- Cushions the rear of a 5 kg survey drone's belly when it lands vertically on grass.
- Datum: y aft from the nose, z up, x from the middle.
- Sits under the fuselage keel, which rises from about z = 2.4 at y = 512 to z = 7.6 at y = 597. The keel is nearly flat across the middle 20 mm. The pad is glued to the shell, which is ASA.
- Inside the shell, two 2 mm plywood webs stand at x = ±7 and can take the blow, from y = 512 to 610.
- The ground line is z = −10, shared with another pad further forward.
- Touch-down is at 1 m/s: 2.5 J shared by the two pads, with about 375 N on this one.
- It may slide forward a little on landing.
- Wet grass, grit, −5 to 40 °C.
- 120 a year.

A hard foot would pass the blow straight into a 1 mm shell, so the pad itself must give. Closed-cell foam does that and doesn't soak up water from the grass.

The pad is 20 mm wide, which covers both webs at x = ±7, so the load goes through the shell into plywood. Its sole is 72 mm long: 375 N over 72 × 20 mm is 0.26 MPa. The foam's grade should be chosen to yield near that pressure, and a drop test must confirm it.

The profile is laser-cut from 20 mm sheet, with the sheet's thickness as the pad's width. One cut gives the curved top that follows the keel and the flat sole at z = −10. The depth grows from about 12 to 18 mm toward the rear. The front face slopes back 10 mm, so the pad rides over grass and is less likely to peel off.

The model, in FreeCAD:

```python
"""Rear skid."""

import FreeCAD as App
import Part
from FreeCAD import Vector

BOND = 0.1
HULL = [(56, 21, 43, 85, 64, 2.0, 2.0), (68, 25, 39, 89, 64, 2.0, 2.0), (130, 39, 27, 104, 64, 2.1, 2.3),
        (190, 49, 18, 117, 65, 2.2, 2.5), (250, 56, 11, 128, 66, 2.2, 2.6), (310, 59, 6, 136, 67, 2.3, 2.6),
        (370, 60, 3, 141, 68, 2.3, 2.6), (430, 60, 2, 142, 69, 2.3, 2.6), (490, 59, 2, 141, 70, 2.3, 2.6),
        (550, 56, 4, 136, 71, 2.3, 2.6), (610, 51, 9, 128, 73, 2.3, 2.5), (670, 42, 19, 121, 77, 2.3, 2.3),
        (710, 35, 29, 117, 81, 2.3, 2.2), (750, 27, 43, 115, 86, 2.3, 2.1), (800, 21, 62, 114, 92, 2.3, 2.1),
        (850, 17, 73, 114, 96, 2.3, 2.2), (910, 14, 80, 114, 98, 2.3, 2.3), (970, 14, 82, 116, 99, 2.2, 2.4),
        (1040, 15, 83, 119, 99, 2.2, 2.7), (1110, 15, 84, 117, 99, 2.4, 2.8), (1150, 14, 87, 109, 98, 3.0, 3.0),
        (1182, 13, 93, 103, 98, 4.0, 4.0)]
SKIDS, SKID_WIDTH, GROUND = ((315, 400), (512, 597)), 20, 10  # from, to; they reach GROUND below z = 0


def table(rows, s):
    """The columns of rows at s, on curves that pass through the rows and never overshoot them."""
    k = min(max(sum(r[0] <= s for r in rows) - 1, 0), len(rows) - 2)
    step = rows[k + 1][0] - rows[k][0]
    t = (s - rows[k][0]) / step

    def slope(j, i):
        near = rows[max(j - 1, 0):j + 2]
        sides = [(b[i] - a[i]) / (b[0] - a[0]) for a, b in zip(near, near[1:])]
        p, q = sides[0], sides[-1]
        return 2 * p * q / (p + q) if p * q > 0 else 0

    return [(1 + 2 * t) * (1 - t) ** 2 * rows[k][i] + t * t * (3 - 2 * t) * rows[k + 1][i]
            + t * (1 - t) * step * ((1 - t) * slope(k, i) - t * slope(k + 1, i)) for i in range(1, len(rows[0]))]


def steps(a, b, count):
    return [a + (b - a) * k / count for k in range(count + 1)]


def spline(points):
    curve = Part.BSplineCurve()
    curve.interpolate(Points=points, Parameters=[float(k) for k in range(len(points))])
    return curve.toShape()


def skid(y0, y1):
    """A foam pad under the keel. At 1 m/s the two give 6 mm and pass on about 750 N."""
    keel = [Vector(0, y, table(HULL, y)[1] - BOND / 2) for y in steps(y0, y1, 6)]
    sides = Part.makePolygon([keel[-1], Vector(0, y1 - 3, -GROUND), Vector(0, y0 + 10, -GROUND), keel[0]])
    profile = Part.Face(Part.Wire([spline(keel)] + sides.Edges))
    right = profile.extrude(Vector(SKID_WIDTH / 2, 0, 0))
    left = profile.extrude(Vector(-SKID_WIDTH / 2, 0, 0))
    return right.fuse(left).removeSplitter()


result = skid(*SKIDS[1])
Part.show(result)
```
